A balancing arm needs the fixed lower half of its mast, which stands on a base plate and holds an upper tube 140 mm square with 12 mm corner radii; at installation the tube's foot is set from 0 to 500 mm above the plate, in steps of 50. Two neighbouring faces of the upper tube each have a row of M10 threads, 35 mm off the face's middle toward the corner between them, and at every setting two threads of each row lie 1,020 and 1,070 mm above the plate. On each of the lower half's two other faces a pad is welded outside, with two M10 threads for set screws, 540 mm above the plate and 45 mm to each side of the middle. The arm bends the mast with up to 3.5 kN m from any side, indoors, and the joint must not rock; 120 are needed a year.

The sleeve must guide a 140 mm tube, carry 3.5 kN m and leave no play. Standard 150 × 4 square tube in S235 is 142 mm inside, and the moment stresses it to only about 33 MPa square to a face, and 45 across the corners. Both tubes' outsides may be off by 0.8%, together 2.3 mm, which can use up the 2 mm between them, and welded tube has a bead inside. The sleeve's tube must therefore be ordered with its inner bead removed, and each sleeve tried on its upper tube before drilling; a pair that jams is changed. I saw it 1,095 mm long, which leaves 595 mm of overlap at the highest setting.

The 2 mm of play over that overlap would let the mast rock by 3.4 mm per metre. Four 11 mm holes in two neighbouring faces therefore take screws that draw the tube into one corner. They sit 36 mm off the middle, because the tube then lies 1 mm off centre. In the opposite faces, two 11 mm holes each, 540 mm above the plate, pass set screws that press the tube's foot into the same corner. That is 40 mm above the foot at its highest setting. All holes are drilled in a jig. Measured from the middle, the 0.8% on both tubes could put the screws' holes and threads 1.2 mm out of line, and an 11 mm hole leaves an M10 screw only 0.5. For these holes the jig must therefore bear on the neighbouring screw face, 39 mm away, and the upper tube's jig likewise, 35 mm from the threads; then only the sleeve's wall counts, with 0.4 mm.

The model, in CadQuery:

```python
"""Column sleeve. z = 0 is the base plate's underside; the sleeve stands on the plate's top, at z = 20."""

import cadquery as cq

CLEAR = {4: 4.5, 5: 5.5, 6: 6.6, 8: 9, 10: 11, 12: 13.5, 16: 17.5}
BASE_T = 20
SLEEVE, SLEEVE_WALL, SLEEVE_TOP = 150, 4, 1115
COLUMN = 140
SLEEVE_SHIFT = (SLEEVE - COLUMN) / 2 - SLEEVE_WALL  # the screws draw the upper tube into the sleeve's corner
COLUMN_STEP = 50
SLEEVE_SCREW_Z, SLEEVE_SCREW_OFF = (1040, 1040 + COLUMN_STEP), -35
JACK_Z, JACK_X = 560, 45  # set screws in the back and right faces press its lower end into the same corner


def box_tube(w, h, wall, length):
    outer = cq.Workplane("XY").rect(w, h).extrude(length).edges("|Z").fillet(2 * wall)
    inner = cq.Workplane("XY").rect(w - 2 * wall, h - 2 * wall).extrude(length).edges("|Z").fillet(wall)
    return outer.cut(inner)


def drill(body, face, points, d, depth):
    """Holes from a face; the sign of the depth leads into the wall."""
    return body.copyWorkplane(face).pushPoints(points).circle(d / 2).cutBlind(depth)


half = SLEEVE / 2
front = cq.Workplane("XZ", origin=(0, -half, 0))
back = cq.Workplane("XZ", origin=(0, half, 0))
left = cq.Workplane("YZ", origin=(-half, 0, 0))
right = cq.Workplane("YZ", origin=(half, 0, 0))

SLEEVE_SCREWS = [(SLEEVE_SCREW_OFF - SLEEVE_SHIFT, z) for z in SLEEVE_SCREW_Z]
JACK_HOLES = [(-JACK_X, JACK_Z), (JACK_X, JACK_Z)]

sleeve = box_tube(SLEEVE, SLEEVE, SLEEVE_WALL, SLEEVE_TOP - BASE_T).translate((0, 0, BASE_T))
sleeve = drill(sleeve, front, SLEEVE_SCREWS, CLEAR[10], -SLEEVE_WALL)
sleeve = drill(sleeve, left, SLEEVE_SCREWS, CLEAR[10], SLEEVE_WALL)
sleeve = drill(sleeve, back, JACK_HOLES, CLEAR[10], SLEEVE_WALL)
sleeve = drill(sleeve, right, JACK_HOLES, CLEAR[10], -SLEEVE_WALL)

result = sleeve
```
